A closed 2.2 kW motor loses 660 W, most of which must leave with air blown forward along its finned frame, whichever way the shaft turns, at 2,820 r/min for hours on end in a dusty room at up to 40 °C. The fan for this, 20,000 a year, sits on the rear shaft end: behind a 25 mm shoulder, a 22 mm long seat tapers from 22.4 to 22.0 mm in diameter, with a flat 9.5 mm from the axis that starts 2 mm behind the shoulder, and a circlip groove begins at 22.2 mm. The end shield's face is 10 mm in front of the shoulder; the cowl is 174 mm in diameter inside, its end wall lies 83 mm behind the shoulder with a 35 mm inside corner radius, and air comes in through the middle of that wall and leaves forward along the cowl's side.

Because the motor may turn either way, the blades are straight and radial: nine of them, on a 150 mm disc. The disc is on the motor's side, so air from the grille has to go out past its rim, where 12 mm remain to the cowl. The rim runs at 295 rad/s x 0.075 m = 22 m/s; whether the airflow suffices is to be tested.

I mould the fan in glass-filled polypropylene, in one piece and without machining. The blades thin from 2.5 mm at the disc to 1.5 mm at their tips, so that they leave the mould. Fillets of 1.2 mm blend them into hub and disc. Their inner edges slope away from the hub, which opens the intake and leaves the circlip within reach.

The bore needs draft too, so it has the shaft's taper. It is 0.09 mm tight and grips along its whole length. Plastic relaxes with time, so a flat in the bore takes the drive. The 22 mm hub fits between shoulder and circlip.

The model, in CadQuery:

```python
"""Fan. X is the shaft's axis and runs to the rear; the shoulder is at x = 258 (FAN_X), not at 0."""

import math
import cadquery as cq

FAN_X, FAN_HUB_L, FAN_R, FAN_H, BLADES = 258, 22, 75, 50, 9
FAN_SEAT, FAN_TAPER, FAN_FLAT, FAN_GRIP, BLADE_FILLET = 22, 0.2, 9.5, 0.09, 1.2
FAN_X1 = FAN_X + FAN_HUB_L


def both_sides(points):
    """The points and their mirror images in the first axis."""
    return points + [(x, -y) for x, y in reversed(points)]


def turned(points):
    """A body of revolution from (x, r) points."""
    return cq.Workplane("XY").polyline(points).close().revolve(360, (0, 0, 0), (1, 0, 0))


def fan_bore():
    """The fan's D-shaped bore. Its draft is the taper of the shaft, which it grips all along; the flat drives it."""
    r = (FAN_SEAT - FAN_GRIP) / 2
    flat = (
        cq.Workplane("XZ")
        .polyline([(FAN_X + 2.5, FAN_FLAT + FAN_TAPER), (FAN_X1, FAN_FLAT), (FAN_X1, FAN_SEAT), (FAN_X + 2.5, FAN_SEAT)])
        .close()
        .extrude(r, both=True)
    )
    return turned([(FAN_X, 0), (FAN_X, r + FAN_TAPER), (FAN_X1, r), (FAN_X1, 0)]).cut(flat)


hub, back = FAN_SEAT / 2 + 2.7, FAN_X + 2.4
blade = (
    cq.Workplane("XY")
    .polyline([(FAN_X, hub - 1), (FAN_X1, hub - 1), (FAN_X1, hub + 3), (FAN_X + FAN_H, 40), (FAN_X + FAN_H, FAN_R - 1.5), (FAN_X, FAN_R - 0.5)])
    .close()
    .extrude(2, both=True)
)
for x, y, radius in [(FAN_X1, hub + 3, 3), (FAN_X + FAN_H, 40, 6), (FAN_X + FAN_H, FAN_R - 1.5, 10)]:
    blade = blade.edges(cq.selectors.NearestToPointSelector((x, y, 0))).fillet(radius)
blade = blade.intersect(
    cq.Workplane("XZ").polyline(both_sides([(FAN_X, 1.25), (FAN_X + FAN_H + 1, 0.75)])).close().extrude(-FAN_R)
)


def is_root(edge):
    middle = edge.positionAt(0.5)
    return back - 0.1 <= middle.x <= FAN_X1 - 1 and math.hypot(middle.y, middle.z) < FAN_R - 2


fan = turned([(FAN_X, 0), (FAN_X, FAN_R), (back, FAN_R - 0.1), (back, hub + 0.3), (FAN_X1, hub - 0.2), (FAN_X1, 0)])
for k in range(BLADES):
    fan = fan.union(blade.rotate((0, 0, 0), (1, 0, 0), 360 * k / BLADES))
fan = fan.edges().filter(is_root).fillet(BLADE_FILLET)  # blades, hub and disc blend into each other

result = fan.cut(fan_bore())
```
